- Job: carries a robot's navigation computer, router and inertial sensor in the nose, between the frame rails.
- Datum: the rails' undersides, midway between them.
- Each rail is 40 wide, 430 apart inside, with M6 threads at ±235 sideways and ±35 fore and aft.
- Frame posts stand 61 ahead of the datum. Below, 120 is free. A skid plate on two M8 screws lies 322 below the datum, in the tray's way out.
- Computer: 176 × 80, 55 high, 0.95 kg, 60 W, no fan; M4 screws 164 × 50 apart.
- Router: 78 × 58, 34 high. Sensor: 78 × 32, 28 high. Two M4 screws each, 66 apart.
- The computer's plugs leave it fore, aft and on the side toward the router; the router's leave its top. They and their cables need room.
- It must come out downward as a unit, with all its devices on it.
- Shaken by rough ground. 150 a year.

Hung under the rails, the tray drops out after four screws, once the plugs are pulled and the skid plate is off. It is a hat-shaped strip of 3 mm 5052, laser-cut and bent four times. Bare aluminium also spreads some of the fanless computer's heat.

The floor lies 67 below the rails' undersides. The computer's top is then 12 below them, and the whole space between the rails stays free for cables and the router's plugs. The computer's plugs go out over the tray's open ends, and into the gap between it and the router, which is 53 at their feet and 78 between their housings, where the plugs are. The walls are 376 apart outside, 27 clear of each rail, and the brims reach out under the rails to ±249. Fore and aft the tray is 110, which leaves 6 to the posts.

The computer takes one side of the floor; router and sensor stand one behind the other on the other side. Eight drilled 5.4 holes take clinch nuts for the M4 screws, so a device can be changed from above without holding a nut.

The part in CadQuery (millimetres):

```python
"""Computer tray. z = 0 is the floor's underside, 70 below the rails' undersides; the nose points to -y."""

import cadquery as cq

DECK_Z = 590
RAIL_X = 235
RAIL_H = 80
RAIL_Z = DECK_Z - RAIL_H
CLINCH_D = 5.4
TRAY_T = 3
UNIT_SCREWS = [(-33, 0), (33, 0)]
NOSE_TRAY_L = 110
NOSE_TRAY_X = 185
NOSE_TRAY_Z = 440
NOSE_TRAY_SCREW_Y = (-35, 35)
COMPUTER_AT, ROUTER_AT, IMU_AT = (-45, 10), (135, 22), (135, -35)
COMPUTER_SCREWS = [(x, y) for x in (-82, 82) for y in (-25, 25)]
CLEAR = {3: 3.4, 4: 4.5, 5: 5.5, 6: 6.6, 8: 9, 10: 11}  # ISO 273 clearance holes
BEND_R = 4  # inner radius


def shifted(points, origin):
    return [(origin[0] + x, origin[1] + y) for x, y in points]


NOSE_NUTS = shifted(COMPUTER_SCREWS, COMPUTER_AT) + shifted(UNIT_SCREWS, ROUTER_AT) + shifted(UNIT_SCREWS, IMU_AT)

brim, wall, height = RAIL_X + 14, NOSE_TRAY_X + TRAY_T, RAIL_Z - NOSE_TRAY_Z - TRAY_T

# Section of the bent sheet, underside first
underside = [(-brim, height), (-wall, height), (-wall, 0), (wall, 0), (wall, height), (brim, height)]
topside = [
    (brim, height + TRAY_T),
    (NOSE_TRAY_X, height + TRAY_T),
    (NOSE_TRAY_X, TRAY_T),
    (-NOSE_TRAY_X, TRAY_T),
    (-NOSE_TRAY_X, height + TRAY_T),
    (-brim, height + TRAY_T),
]
tray = cq.Workplane("XZ").polyline(underside + topside).close().extrude(NOSE_TRAY_L / 2, both=True)

# Insides of the bends, then their outsides
tray = (
    tray.edges("|Y")
    .filter(lambda e: abs(e.Center().x) < brim - 1 and 1 < e.Center().z < height + 1)
    .fillet(BEND_R)
)
tray = (
    tray.edges("|Y")
    .filter(lambda e: abs(e.Center().x) < brim - 1 and not 1 < e.Center().z < height + 1)
    .fillet(BEND_R + TRAY_T)
)

nut_holes = cq.Workplane("XY").pushPoints(NOSE_NUTS).circle(CLINCH_D / 2).extrude(TRAY_T)
rail_holes = (
    cq.Workplane("XY")
    .workplane(offset=height)
    .pushPoints([(s * RAIL_X, y) for s in (-1, 1) for y in NOSE_TRAY_SCREW_Y])
    .circle(CLEAR[6] / 2)
    .extrude(TRAY_T)
)

result = tray.cut(nut_holes).cut(rail_holes)
```
